Behind the battery of a spraying drone lies an electronics bay that needs a removable, splash-tight lid, which also carries the satellite antenna. Datum: deck surface at the aircraft's centreline, x right as seen from ahead, y aft, z up, mm.

- Foam gasket on the deck, 7 wide and 3 thick, to be pressed to 2. Half centre line: (131.5,210) (110,270) (45.5,402).
- M4 nuts in the deck at (±78,228) and (±48,344).
- Under the lid: a case 60 × 38 × 14 high at (0,332).
- Two arm hinges outside the gasket, with screw heads up to z 5.8 at (±151,239), are to be roofed too. Their castings reach z 2.4, and still z 1.9 to 2.0 between (±174,233) and (±187,237).
- Antenna at (0,330), at least 40 above the deck: M12 stud 13 long, foot 36 across, 75 g on a 120 mast. Its compass must not turn; the foot has a 4 mm hole 14.5 ahead of the stud.
- The battery lifts out ahead of y 172.
- 2,000 a year.

The lid is a visible shell with a sealing edge, and at this volume it is moulded, in PC-ABS, then painted. The roof and the front wall are 2.2 mm thick; the sloping walls run from 1.6 mm at the wings' rim to 2.6 mm.

Sealing and covering are separate jobs here. The outer wall spreads into wings 185 mm from the centreline, which roof the hinges. Inside it a 1.3 mm skirt follows the gasket's centre line at the sides and back; in front the outer wall itself presses the foam. Four hollow posts stand on the deck and take the M4 screws, and the skirt ends 2 mm above the deck. Tightening therefore stops on the posts, with the foam pressed from 3 to 2 mm every time.

At z 2, level with the skirt's edge, the wings' rim would have 0.1 mm of room or less over the hinge castings and might rest on them. Beyond 160 mm from the centreline it therefore stands 1 mm higher, at z 3, with 1.0 to 1.1 mm of room.

The posts' wells are open to the sky inside the gasket, and bare screw heads would not hold the water back. Each screw therefore has a rubber-lined sealing washer, 1 mm thick and at most 8 mm across to enter the 8.2 mm well. An M4 × 8 screw then passes the washer, the post's 2.2 mm floor and the 2 mm deck, and still reaches 2.8 mm below the deck for the nut. The antenna's foot is set on a bead of neutral silicone round the stud, of the alkoxy-curing kind, because others can craze PC-ABS.

The antenna's mast would flex a plain skin, so ribs 8 mm deep cross under the roof, 14 mm each side of the stud's hole. A 3.9 mm peg ahead of the hole enters the foot and fixes the compass's heading. The mould is fed at this peg, where the foot hides the scar. The roof is 46 mm above the deck, which leaves the stud clear of the case.

The part in CadQuery (millimetres):

```python
"""Rear cover. x and y are the brief's; the deck's surface lies at z = 558."""

import math
import cadquery as cq

SIDES = (1, -1)
UP, DOWN = (0, 0, 1), (0, 0, -1)
CLEAR = {3: 3.4, 4: 4.5, 5: 5.5, 6: 6.6}  # clearance holes, ISO 273
FRAME_TOP = 556
FRAME_HALF = 120
TAIL_Y = 406
DECK = 2
DECK_TOP = FRAME_TOP + DECK
SHELL = 2.2
REAR_SEAL = ((131.5, 210), (110, 270), (45.5, 402))
SEAL_TOP = DECK_TOP + 2
SKIRT = 1.3
SKIRT_DRAFT = 0.5
REAR_COVER = ((SEAL_TOP, ((130, 197), (188, 238), (172, 288), (54, 416))), (604, ((76, 206), (98, 240), (88, 282), (42, 368))))  # its wings roof the rear hinges
REAR_WELLS = [(s * x, y) for x, y in ((78, 228), (48, 344)) for s in SIDES]
WING_RISE = (160, 1)  # beyond this x the wings' rim stands this much higher, clear of the hinge castings
GNSS_Y = 330
GNSS_HOLE = 12.1
MAST_RIBS = (14, 8)
GNSS_PEG = (14.5, 4, 2)


def tan(angle):
    return math.tan(math.radians(angle))


def mirrored(half):
    return [*half, *((-x, y) for x, y in reversed(half))]


def inset(outline, by):
    """The counterclockwise outline with every side moved inward."""
    corners = [cq.Vector(*p) for p in outline]
    sides = [(b - a).normalized() for a, b in zip(corners, corners[1:] + corners[:1])]
    normals = [cq.Vector(-d.y, d.x) for d in sides]
    moved = [p + (m + n) * (by / (1 + m.dot(n))) for p, m, n in zip(corners, normals[-1:] + normals, normals)]
    return [(p.x, p.y) for p in moved]


def polygon(outline, z, r):
    """A closed outline at height z, its corners rounded."""
    wire = cq.Wire.makePolygon([cq.Vector(x, y, z) for x, y in outline], close=True)
    return wire.fillet2D(r, wire.Vertices())


def loft(lower, upper):
    return cq.Workplane(obj=cq.Solid.makeLoft([lower, upper], True))


def bar(at, way, length, width, depth, draft):
    """A rectangle centred on a point, extruded along a direction; draft narrows it as it goes."""
    return cq.Workplane(cq.Plane(at, (1, 0, 0), way)).rect(length, width).extrude(depth, taper=draft)


def rod(at, way, d, length, draft=0):
    """A cylinder from a point along a direction; draft narrows it as it goes."""
    at, way = cq.Vector(*at), cq.Vector(*way)
    if draft:
        solid = cq.Solid.makeCone(d / 2, d / 2 - length * tan(draft), length, at, way)
    else:
        solid = cq.Solid.makeCylinder(d / 2, length, at, way)
    return cq.Workplane(obj=solid)


def screw_well(x, y, top):
    """A hollow post down to the deck, for an M4 screw on a sealing washer."""
    post = rod((x, y, DECK_TOP), UP, 12, top - DECK_TOP, -1)
    well = rod((x, y, DECK_TOP + SHELL), UP, 8.2, top - DECK_TOP, -1).union(
        rod((x, y, DECK_TOP), UP, CLEAR[4], SHELL)
    )
    return post, well


def skirt(seal, wall, high):
    """A thin wall on a gasket's centre line. It runs out through the cover's own wall, which stands on the side at y = wall."""
    line = mirrored([(x, y + math.copysign(2 * SHELL, -y) * (y == wall)) for x, y in seal])
    spread = high * tan(SKIRT_DRAFT)
    outer = loft(
        polygon(inset(line, -SKIRT / 2), SEAL_TOP, 3),
        polygon(inset(line, -SKIRT / 2 - spread), SEAL_TOP + high, 3 + spread),
    )
    inner = loft(
        polygon(inset(line, SKIRT / 2), SEAL_TOP, 3 - SKIRT),
        polygon(inset(line, SKIRT / 2 + spread), SEAL_TOP + high, 3 - SKIRT - spread),
    )
    return outer.cut(inner)


def rear_body(by=0):
    (low, rim), (high, crown) = REAR_COVER
    body = loft(
        polygon(inset(mirrored(rim), 1.6 * by), low, 8),
        polygon(inset(mirrored(crown), 0.6 * by), high - by, 8),
    )
    front = cq.Plane((0, REAR_SEAL[0][1] - SHELL / 2 + by, low), (1, 0, 0), (0, 1, -tan(1.5)))
    return body.intersect(cq.Workplane(front).rect(500, 500).extrude(300))


def make_rear_cover():
    top, (apart, deep) = REAR_COVER[1][0], MAST_RIBS

    room = rear_body(SHELL).cut(skirt(REAR_SEAL, REAR_SEAL[0][1], top - SEAL_TOP))
    rib_start = GNSS_Y - 3 * apart
    for s in SIDES:
        room = room.cut(bar((0, GNSS_Y + s * apart, top), DOWN, 2 * FRAME_HALF, 1.6, SHELL + deep, 1))
        room = room.cut(bar((s * apart, (rib_start + TAIL_Y) / 2, top), DOWN, 1.6, TAIL_Y - rib_start, SHELL + deep, 1))
    for x, y in REAR_WELLS:
        room = room.cut(screw_well(x, y, top + 1)[0])

    cover = rear_body().cut(room)
    for x, y in REAR_WELLS:
        cover = cover.union(screw_well(x, y, SEAL_TOP + 1)[0])
        cover = cover.cut(screw_well(x, y, top)[1])
    cover = cover.cut(rod((0, GNSS_Y, top), DOWN, GNSS_HOLE, SHELL + 1))
    cover = cover.union(rod((0, GNSS_Y - GNSS_PEG[0], top), UP, GNSS_PEG[1] - 0.1, GNSS_PEG[2], 2))
    for s in SIDES:
        cover = cover.cut(
            bar((s * (WING_RISE[0] + 200) / 2, 250, DECK_TOP), UP, 200 - WING_RISE[0], 120, SEAL_TOP - DECK_TOP + WING_RISE[1], 5)
        )
    return cover


result = make_rear_cover()
```
